The wrist gear of a robot arm needs its front lid, 25 a year. It shuts the greased case and holds the output shaft's front bearing.

Heights from the wheel's middle:
- the case's rim is at 32, 158 mm across outside and bored 134;
- it has seven M5 threads on a 146 mm circle, evenly over 250°, with none on the worm's side;
- the wheel's hub ends at 14, its rim at 12;
- the bearing's cup is 62 mm across, from 18 to 32, with 0.5 mm of shims behind it;
- a shaft seal, 42 x 55 x 8, goes in from outside;
- the shaft's turning flange, 78 mm across, begins at 46.

At the peak torque of 700 N m I estimate 6 kN radially and 5 kN outwards on the cup. The outside sees rain, and the lid sits on the case's rim with liquid gasket.

Cup, seal and case share one axis, so the lid is turned from 6061 with both seats in line, then drilled in a jig.

A spigot of 133.94 mm, 3 mm deep, centres it in the case's bore; the seven screws only clamp. The 5 kN thrust comes to about 700 N a screw on average, but to 1.1 kN on the two beside the worm, since none stands between them; an M5 clamps with some 6 kN. The plate is 12 mm thick and ends at 44, 2 mm short of the turning flange.

Inside, a boss 78 mm across reaches down to 16, so that the cup is held over its whole width with 8 mm of wall round it. It stops 2 mm above the wheel's hub. The bearing seat ends at 32.5, which leaves room for the shims. Beyond it the bore narrows to 55 mm: the step backs the cup, and the seal sits in the narrower bore, flush with the outside.

The part in FreeCAD (millimetres):

```python
"""Wrist lid."""

import math

import FreeCAD as App
import Part
from FreeCAD import Vector

radius, side, lid, hub = 79, 32, 44, 14
front = (35, 62, 18, 18, 14)  # ISO 355: bore, outside, and the widths of the whole, the cone and the cup
seal = (42, 55, 8)
SHIM_T = 0.5
CLEAR = 5.5


def polar(r, angle):
    return r * math.cos(math.radians(angle)), r * math.sin(math.radians(angle))


def half_section(*corners):
    """Half of a turned piece as (radius, z); a third number is a chamfer."""
    points = []
    for k, corner in enumerate(corners):
        p = Vector(corner[0], 0, corner[1])
        if len(corner) > 2:
            for j in (k - 1, (k + 1) % len(corners)):
                along = Vector(corners[j][0], 0, corners[j][1]) - p
                points.append(p + along * (corner[2] / along.Length))
        else:
            points.append(p)
    return Part.Face(Part.makePolygon(points + points[:1]))


def holes(points, d, depth):
    """Plain holes down from their mouths."""
    return [Part.makeCylinder(d / 2, depth, Vector(*p), Vector(0, 0, -1)) for p in points]


def lid_screws(z):
    return [(*polar(radius - 6, 35 - k * 250 / 6), z) for k in range(7)]


seat, lip, spigot, top = front[1] / 2, seal[1] / 2, radius - 12.03, hub + front[2] + SHIM_T
profile = half_section(
    (seat, hub + 2, 0.5),
    (seat + 8, hub + 2, 1),
    (seat + 8, side - 3),
    (spigot, side - 3, 0.5),
    (spigot, side),
    (radius, side),
    (radius, lid, 2),
    (lip, lid, 0.5),
    (lip, top),
    (seat, top),
)
piece = profile.revolve(Vector(0, 0, 0), Vector(0, 0, 1), 360)
piece = piece.cut(holes(lid_screws(lid), CLEAR, lid - side))

result = piece
Part.show(result)
```
